Air enters an engine cowl from the front and must leave only through two ducts round the cylinders. Design the wall that closes off the rest.

Datum: crankshaft axis, on the engine's mounting plane; x sideways, y up.

- Cowl inside: x ±163, y −209 to 149, with cheeks reaching x ±225 between y −59 and 95.
- The engine moves about 3 mm on rubber mounts. The wall moves with it and must not touch the cowl. A separate flexible lip, lapping it by 12 mm, closes the gap.
- Engine foot: 92 mm square with corners of 9 mm radius, centred.
- Mounting plate in front: M6 bolts at (±110, ±105).
- Ducts behind: x 56 to 166 on each side, y ±49; M3 screws at x ±100 and ±145, y ±58.
- Leads in grommets for 12 mm holes: (±182, 0), (±15, −85).
- Air pressure 0.5 kPa; engine heat.
- 12 a year.

Pressure on the wall adds up to only some 50 N, so a flat sheet is enough. I use 0.76 mm 5052 aluminium, which stands the heat. Everything in it is a cut-out, so one laser pass makes the part without a bend.

The edge follows the cowl 4 mm inside its flanks and cheeks, more than the engine's 3 mm of movement. Top and bottom stay 6 mm inside the nominal line. Twenty 3.4 mm holes round the edge hold the flexible lip.

A 94 mm square hole passes the engine's foot with 1 mm to spare all round, so the engine still sits metal to metal on its plate. Each duct gets a window of 104 × 92 mm, slightly smaller than the duct, so the sheet's edge overlaps the duct's wall. The four M6 bolts clamp the sheet to the plate.

The part in CadQuery (millimetres):

```python
"""Cooling baffle."""

from math import acos, hypot, pi, sin, tan
import cadquery as cq

CLEAR = {3: 3.4, 4: 4.5, 5: 5.5, 6: 6.6, 10: 10.5, 12: 12.2, 16: 16.5}
THIN = 0.61
DUCT = 0.76
HALF = 165
BELLY = 515
DECK = 875
DECK_R = 30
BELLY_R = 35
COWL_START = 2240
INSIDE, FLOOR, ROOF = HALF - THIN, BELLY + THIN, DECK - THIN
COWL_FLANGE = 2268
SEAM_GAP = 0.3
COWL_ROWS = [(COWL_START + SEAM_GAP, INSIDE, FLOOR, ROOF, BELLY_R - THIN, DECK_R - THIN, 231), (COWL_FLANGE + 14, INSIDE, FLOOR, ROOF, BELLY_R - THIN, DECK_R - THIN, 229),
             (2400, 157, 520, 873, 34, 30, 215), (2465, 147, 529, 869, 32, 30, 200), (2495, 141, 572, 865, 26, 28, 191),
             (2525, 134, 625, 859, 18, 24, 180), (2570, 121, 638, 850, 14, 16, 163)]
CHEEK_LOW, CHEEK_HIGH, CHEEK_R, CHEEK_FILLET = 666, 820, 24, 7
LOOM_HOLE = 12
THRUST_Z = 725
ENGINE_FACE = 2325
PILLARS = (110, 105)
BAFFLE_GAP = 4
SHROUD_X = (56, 166)
SHROUD_HALF = 49
SEAL_LAP = 12
SHROUD_SCREWS = [(x, k * (SHROUD_HALF + 9)) for x in (100, 145) for k in (-1, 1)]
BAFFLE_WAYS = {"left plug": (-182, 0), "right plug": (182, 0), "generator": (-15, -85), "sensors": (15, -85)}


def corners(a, b):
    return [(k * a, n * b) for k in (-1, 1) for n in (-1, 1)]


def rounded(points):
    """An outline through (x, y, corner radius) points."""
    bends = []
    for before, (x, y, r), after in zip(points[-1:] + points[:-1], points, points[1:] + points[:1]):
        at = cq.Vector(x, y, 0)
        u, v = ((cq.Vector(p[0], p[1], 0) - at).normalized() for p in (before, after))
        half = acos(u.dot(v)) / 2
        bends.append((at + u * (r / tan(half)), at + (u + v).normalized() * (r / sin(half) - r), at + v * (r / tan(half))))
    outline = cq.Workplane("XY").moveTo(bends[-1][2].x, bends[-1][2].y)
    for start, middle, end in bends:
        outline = outline.lineTo(start.x, start.y).threePointArc((middle.x, middle.y), (end.x, end.y))
    return outline.close()


def faired(rows, count):
    """Rows on curves that pass through the given ones without overshoot, at steps that shorten toward both ends."""
    steps = [hypot(b[0] - a[0], max(abs(v - u) for u, v in zip(a[1:4], b[1:4]))) for a, b in zip(rows, rows[1:])]
    rates = [[(v - u) / h for u, v in zip(a, b)] for a, b, h in zip(rows, rows[1:], steps)]
    slopes = [rates[0], *([2 * p * q / (p + q) if p * q > 0 else 0 for p, q in zip(a, b)] for a, b in zip(rates, rates[1:])), rates[-1]]
    out = []
    for i in range(count):
        s, k = sum(steps) * (i / (count - 1) - 0.11 * sin(2 * pi * i / (count - 1))), 0
        while k < len(steps) - 1 and s > steps[k]:
            s, k = s - steps[k], k + 1
        t, h = s / steps[k], steps[k]
        out.append([(1 + 2 * t) * (1 - t) ** 2 * a + t * (1 - t) ** 2 * h * p + t * t * (3 - 2 * t) * b + t * t * (t - 1) * h * q
                    for a, b, p, q in zip(rows[k], rows[k + 1], slopes[k], slopes[k + 1])])
    return out


def cowl_row():
    """The cowl's inside at the baffle, about the crankshaft: half width, bottom, top, their radii, and the cheek's reach, bottom and top."""
    _, half, low, high, r_low, r_high, cheek = min(faired(COWL_ROWS, 400), key=lambda row: abs(row[0] - ENGINE_FACE))
    return half, low - THRUST_Z, high - THRUST_Z, r_low, r_high, cheek, CHEEK_LOW - THRUST_Z, CHEEK_HIGH - THRUST_Z


def baffle_outline(gap):
    (half, low, high, r_low, r_high, cheek, under, over), fall = cowl_row(), gap + 2
    side = [(half - gap, low + fall, r_low - gap), (half - gap, under + fall, CHEEK_FILLET + gap), (cheek - gap, under + fall + 2, CHEEK_R - gap),
            (cheek - gap, over - fall - 2, CHEEK_R - gap), (half - gap, over - fall, CHEEK_FILLET + gap), (half - gap, high - fall, r_high - gap)]
    return rounded([(k * x, y, r) for k in (1, -1) for x, y, r in side[::k]])


def seal_screws():
    (half, low, high, _, _, cheek, under, over), gap = cowl_row(), BAFFLE_GAP + SEAL_LAP / 2
    side = [*((x, y) for x in (40, 115) for y in (low + gap + 2, high - gap - 2)), *((half - gap, y) for y in (low + 50, under - 20, over + 12)),
            *((cheek - 42, y) for y in (under + gap + 3, over - gap - 3)), (cheek - gap, (under + over) / 2)]
    return [(k * x, y) for x, y in side for k in (-1, 1)]


def make_cooling_baffle():  # lies on the engine plate, clear of the cowl by the engine's shake
    middle = cq.Workplane("XY").rect(94, 94).extrude(DUCT).edges("|Z").fillet(9)
    x0, x1 = SHROUD_X[0] + 2, SHROUD_X[1] - 4
    window = (
        cq.Workplane("XY")
        .center((x0 + x1) / 2, 0)
        .rect(x1 - x0, 2 * (SHROUD_HALF - 3))
        .extrude(DUCT)
        .edges("|Z")
        .fillet(8)
    )
    baffle = baffle_outline(BAFFLE_GAP).extrude(DUCT).cut(middle).cut(window).cut(window.mirror("YZ"))
    screws = [(k * x, y) for x, y in SHROUD_SCREWS for k in (-1, 1)] + seal_screws()
    return (
        baffle
        .pushPoints(corners(*PILLARS)).circle(CLEAR[6] / 2).cutThruAll()
        .pushPoints(screws).circle(CLEAR[3] / 2).cutThruAll()
        .pushPoints(list(BAFFLE_WAYS.values())).circle(LOOM_HOLE / 2).cutThruAll()
    )


result = make_cooling_baffle()
```
